The board carries the six live studs on which a 400 V, 16 A motor is connected, and insulates them from the earthed frame, above a winding that is tripped only at 150 C. It rests on two 9 mm posts with M5 threads, 42 mm left and right of the datum, their midpoint; the brass M6 studs, with hexagon heads 10 mm across flats and 4 mm high, stand upright at 24 mm pitch in two rows of three, 12 mm in front of and behind the datum, and their nuts are tightened to 3 Nm from above. An earth terminal occupies the space beyond 39 mm to the right and 19 mm to the rear, a thermistor terminal that beyond 37 mm to the left and 12 mm to the rear, and the winding's leads rise 40 mm in front and behind; 3,000 boards a year.

Insulation and lasting clamping force decide this part. BMC, a glass-filled thermoset, does not soften over a warm winding as a thermoplastic may, so the nuts stay tight. It is compression moulded from a weighed charge.

The block is 72 x 46 x 14 mm and stays clear of both neighbouring terminals. Each stud's head sits in a hexagonal pocket 9 mm deep, about 0.4 mm wider than the head, which stops it from turning under the nut. The head's lower face lies 5 mm above the underside, and at least 15 mm of surface separates it from the nearest post.

Above each pocket 5 mm of material remains, squeezed between head and nut. At 3 Nm an M6 thread pulls about 3 / (0.2 x 0.006) = 2.5 kN. On the head's 41 mm2 bearing face that is 60 MPa, mainly compression.

The ears for the two fixing screws are 7 mm high, half the block's height, so the earthed screw heads stay below the live top face.

The model, in CadQuery:

```python
"""Terminal board."""

import math

import cadquery as cq

THREADS = {5: (0.8, 5.5, 8), 6: (1, 6.6, 10), 8: (1.25, 9, 13), 12: (1.75, 13.5, 18), 16: (2, 17.5, 24)}
DIE_DRAFT = 1.5
BOARD_SCREWS = 84
BOARD = (72, 46)
BOARD_H = 14
STUD_PITCH = 24
STUDS = [(k * STUD_PITCH, side * STUD_PITCH / 2) for side in (-1, 1) for k in (-1, 0, 1)]


def rounded(length, width, radius):
    return cq.Sketch().rect(length, width).vertices().fillet(radius)


BOARD_HOLES = [(-BOARD_SCREWS / 2, 0), (BOARD_SCREWS / 2, 0)]
STUD_POCKET = 9
BOARD_EAR = 7


def stud_pocket():
    corner = (THREADS[6][2] / 2 + 0.35) / math.cos(math.pi / 6)
    points = [
        (corner * math.cos(k * math.pi / 3), corner * math.sin(k * math.pi / 3))
        for k in range(6)
    ]
    return cq.Workplane("XY").polyline(points).close().extrude(STUD_POCKET, taper=1).val()


def placed(solid, points):
    return cq.Workplane("XY").pushPoints(points).eachpoint(lambda loc: solid.moved(loc))


board = cq.Workplane("XY").placeSketch(rounded(*BOARD, 4)).extrude(BOARD_H, taper=DIE_DRAFT)
ears = (
    cq.Workplane("XY")
    .placeSketch(rounded(BOARD_SCREWS + 14, 16, 6))
    .extrude(BOARD_EAR, taper=DIE_DRAFT)
)

result = (
    board.union(ears)
    # each stud's head is sunk, and kept from turning
    .cut(placed(stud_pocket(), STUDS))
    .cut(placed(cq.Solid.makeCone(3.1, 3.4, BOARD_H), STUDS))
    .cut(placed(cq.Solid.makeCone(2.75, 2.95, BOARD_EAR), BOARD_HOLES))
)
```
